- Job: one each side of a belt idler on a column's front wall, it pulls the idler down to tension the belts and is then locked.
- Datum: the idler's axis on the wall's face; X sideways, Y out from the wall, Z up.
- Lock screws: two M10 at X 67, Z ±18. They pass through slots in the 8 mm wall into a threaded block behind it.
- Tension screw: M8 x 100, vertical, at X 51, Y 16. It threads into a flange whose top is at Z -59.
- Load: 2.2 kN downward on each side.
- Adjustment: the part slides ±8 mm in Z.
- Room: the idler's rim turns at radius 40.3; rails begin at Z 43.
- All screws are worked from the front.
- 120 a year.

The two screw directions cross, so this is a solid bar: 35 x 25 mm S355 flat, sawn 58 mm long and drilled in a jig.

The M8 head sits on the top end and draws the bar towards the flange. Its hole is a plain 10 mm through the full height, centred 16 mm from the wall. A thickness of 25 mm leaves 4 mm of steel in front of it and seats the whole 13 mm head.

The inner edge lies at X 43.5, 3.2 mm clear of the turning rim. The outer edge at 78.5 leaves 6 mm beyond the 11 mm lock holes, and 5.5 mm remain between the two hole directions. At the top of its adjustment the bar reaches Z 37, still 6 mm under the rails. Once the belts are tight, the M10 screws clamp the wall between bar and block.

CAD program (CadQuery, mm):

```python
"""Tension bar. On the column's face beside the idler: tension screw and lock screws are worked from the front.

The origin is the brief's datum, but here Y points up and Z out from the wall.
"""

import cadquery as cq

CLEAR = {3: 3.4, 4: 4.5, 5: 5.5, 6: 6.6, 8: 9, 10: 11, 12: 13.5, 16: 17.5}
TUBE = 250
TUBE_X = 41
FACE_X = TUBE_X - TUBE / 2
TENSIONER_H = 58
TENSION_X = -100
TENSION_Y = 51
TENSION_BAR_Y, TENSION_BAR_W, TENSION_BAR_T, LOCK_Y, LOCK_Z = 61, 35, 25, 67, 18

lock_holes = (
    cq.Workplane("XY")
    .pushPoints([(LOCK_Y, -LOCK_Z), (LOCK_Y, LOCK_Z)])
    .circle(CLEAR[10] / 2)
    .extrude(TENSION_BAR_T)
)
tension_hole = (
    cq.Workplane("XZ", origin=(TENSION_Y, TENSIONER_H / 2, FACE_X - TENSION_X))
    .circle(10 / 2)
    .extrude(TENSIONER_H)
)

bar = (
    cq.Workplane("XY", origin=(TENSION_BAR_Y, 0, 0))
    .box(TENSION_BAR_W, TENSIONER_H, TENSION_BAR_T, centered=(True, True, False))
    .cut(lock_holes)
    .cut(tension_hole)
)

result = bar
```
